Join a piston rod to the end plate of an air slide so that it transmits push and pull but no side load: 79 N in steady thrust and up to about 300 N when the load is stopped. The rod is 5.94 mm thick with an M3 thread 6 mm deep in its end; the plate has a slot 8.2 mm wide, open at the top, through a 4.5 mm web, with a recess 11 mm wide and 3.5 mm deep on its front. When retracted, the cylinder's face is 2 mm behind the plate; round the rod it opens in a mouth 13 mm wide, with a circlip 2.1 mm down, and nothing may stand proud of the plate's front, where tools are mounted. We build 6,000 of these joints a year.

A spool does this with one piece and one screw. It drops into the open slot from above, and a countersunk M3 then draws it onto the rod. I turn it from 303 stainless and passivate it.

The neck is 7.5 mm in diameter and 4.7 mm long. In the slot that gives 0.35 mm to each side and 0.2 mm endwise, enough for the rod to find its own line.

The discs are 10 mm in diameter. Each bears on the web with about 16 mm², so the 300 N knock makes 19 MPa. The rear disc is 1.9 mm thick. When the rod pulls, the end play puts its back 2.1 mm behind the plate, 0.1 mm more than the gap, so it dips into the cylinder's mouth, where it has 1.5 mm all round and 2 mm to the circlip. The front disc is 2.4 mm thick and stays at least 0.9 mm below the plate's face, with the screw head sunk into it.

A 6 mm pilot, 1.7 mm deep, centres the spool on the rod's end and spares the screw from shear.

The part in build123d (millimetres):

```python
"""Floating bushing. From the rod's side along z."""

from build123d import *

CLEAR = {2.5: 2.7, 3: 3.4, 4: 4.5}
EDGE = 0.3  # lead-in chamfers
BODY_L = 70
MOUTH_EDGE = 0.2
TABLE_Y = 1
TABLE_L = 71
PLATE_Y = TABLE_Y + TABLE_L
FORK_WEB = 4.5
ROD_NOMINAL = 6
ROD_END_M = 3
BUSH_Y, BUSH_L, BUSH_D = BODY_L, 9, 10
NECK_D, NECK_PLAY, BUSH_PILOT, BUSH_SINK_D = 7.5, 0.2, 1.7, 6.72  # countersink for ISO 10642 M3
NECK_Z, NECK_L = PLATE_Y - BUSH_Y - NECK_PLAY / 2, FORK_WEB + NECK_PLAY
ON_Z = (Align.CENTER, Align.CENTER, Align.MIN)

with BuildPart() as bushing:
    Cylinder(BUSH_D / 2, BUSH_L, align=ON_Z)
    chamfer(bushing.edges().filter_by(GeomType.CIRCLE), EDGE)
    with BuildSketch(Plane.XZ):  # neck
        with Locations((NECK_D / 2, NECK_Z)):
            Rectangle(BUSH_D, NECK_L, align=Align.MIN)
    revolve(axis=Axis.Z, mode=Mode.SUBTRACT)
    with Locations((0, 0, BUSH_L)):
        CounterSinkHole(CLEAR[ROD_END_M] / 2, BUSH_SINK_D / 2, counter_sink_angle=90)
    Cylinder(ROD_NOMINAL / 2, BUSH_PILOT, align=ON_Z, mode=Mode.SUBTRACT)  # pilot for the rod's end
    chamfer(bushing.faces().sort_by(Axis.Z)[0].inner_wires()[0].edges(), MOUTH_EDGE)

result = bushing.part
```
